- Backs up the four brass fingers of a 32 A contact, so that they keep pressing on a 6 mm pin for ten years.
- Sits in a groove round the fingers: floor 7.6 mm across, 5.3 mm wide. The fingers beside the groove measure 7.9 mm, and 7.3 mm at their chamfered tips.
- Goes on over the tips, by hand.
- Each finger lifts about 0.07 mm when the pin enters; about 4 N wanted on each.
- The housing bore round it is 10 mm at its narrowest.
- 150,000 a year.

A plain split band is enough. I shear it from stainless spring strip of its own width, 5 mm, so only the ends are cut, and wrap it round a mandrel in the same machine. At 150,000 a year that is quick and wastes almost nothing.

The strip is 0.25 mm thick. Bent to a 7.6 mm bore, its inner radius is 15 times the thickness, so it forms without cracking. The outside comes to 8.1 mm and stays well clear of the housing.

It wraps 320°. The 40° gap lets it open over the chamfered tips and snap into the groove, yet the band still reaches all four fingers. Tumbling takes off the sharp edges. Made to 7.6 mm exactly, the band would press with only about 1 N a finger; I estimate that 4 N needs a free bore near 7.3 mm, to be gauged on the first samples.

The model, in CadQuery:

```python
"""Contact spring."""

import cadquery as cq

SPRING_D = 7.6
SPRING_T = 0.25
SPRING_W = 5
SPRING_WRAP = 320

result = (
    cq.Workplane("XZ")
    .moveTo((SPRING_D + SPRING_T) / 2, 0)
    .rect(SPRING_T, SPRING_W)
    .revolve(SPRING_WRAP, (0, 0, 0), (0, 1, 0))
)
```
